Four idler wheels lead the rubber-like drive tracks of a pool robot from their pulleys to the rollers. Each wheel presses on the smooth back of a track.

Datum is the mid-plane of the wheel's ball bearing, which is 12 × 24 × 6 mm, stainless, on a fixed post. The track is 19 mm wide, centred on that plane, and its back must run 22 mm from the axis. It wraps the wheel by 86°. Each run of track pulls with 85 N at rest and up to 178 N when the drive stalls. Inboard, a wall stands 12.5 mm from the datum and the post has a 15 mm shoulder against the bearing. Outboard, a 16 mm boss comes to within 0.2 mm of the bearing's inner ring.

The wheel turns at some 70 rpm under water, with sand about. Assembly is by hand. Plan for 80,000 a year.

At rest the track loads the wheel with 2 × 85 × sin 43° = 116 N, and at stall with about 240 N. That is light work for acetal, which keeps its size in water and wears slowly against the track. At this number it is injection moulded.

The tread is 44 mm across and 19.8 mm wide, so the whole track is carried. Its radius falls by 0.1 to 0.15 mm toward both edges, which gives draft each way from a parting line on the crown.

A solid wheel would sink and go out of round. I use a rim of about 2.3 mm, a 2.2 mm web and a ring round the bearing, with rounded corners where they meet. The bearing sits under the middle of the track, so the pull doesn't tilt it.

Its seat is 23.96 mm, a light press. A shoulder stops the outer ring inboard, and a 0.4 mm bead snaps over it outboard, so no clip is needed. To let the bearing past, the bead must stretch from 23.16 to 24 mm. Acetal bears these 3.6% once, but they take about 1 kN, far more than a thumb gives. So the bearing goes in with a small hand press, which must push on the outer ring only, to spare the balls. The shoulder's opening, 20 mm across, clears the post.

CAD program (CadQuery, mm):

```python
"""Guide wheel, drawn about the x axis with +x outboard; the datum, the bearing's mid-plane, is at x = 178.5."""

import cadquery as cq

ROOT_R = 1.2  # inside corners where loaded walls meet
TRACK_X = (169, 188)
GUIDE_R = 22
BEARING = (12, 24, 6)  # 6901
GUIDE_BEARING_X = 175.5
SEAT_LIP = 1.8
SEAT_BEAD = 0.4


def bearing_seat(x):
    """The seat of an outer ring that stands on a shoulder at x, from its mouth inward, with a bead that snaps over the ring."""
    r, end = BEARING[1] / 2 - 0.02, x + BEARING[2]
    return [(end + SEAT_LIP, r + 0.4), (end + 0.7, r - SEAT_BEAD), (end + 0.25, r - SEAT_BEAD), (end + 0.05, r), (x, r)]


x0, x1, seat, r = TRACK_X[0] - 0.4, TRACK_X[1] + 0.4, GUIDE_BEARING_X, BEARING[1] / 2 - 0.02
end = seat + BEARING[2] + SEAT_LIP
points = [
    (x0, GUIDE_R - 0.1), (seat, GUIDE_R), (x1, GUIDE_R - 0.15), (x1, GUIDE_R - 2.2),
    (seat, GUIDE_R - 2.4), (seat, r + 2.4), (end, r + 2.3), *bearing_seat(seat),
    (seat, r - 2), (seat - 2.2, r - 2), (seat - 2.2, GUIDE_R - 2.4), (x0, GUIDE_R - 2.3),
]
roots = (
    cq.selectors.NearestToPointSelector((seat, GUIDE_R - 2.4, 0))
    + cq.selectors.NearestToPointSelector((seat, r + 2.4, 0))
    + cq.selectors.NearestToPointSelector((seat - 2.2, GUIDE_R - 2.4, 0))
)
section = cq.Sketch().polygon([*points, points[0]]).vertices(roots).fillet(ROOT_R).reset()

result = cq.Workplane("XY").placeSketch(section).revolve(360, (0, 0, 0), (1, 0, 0))
```
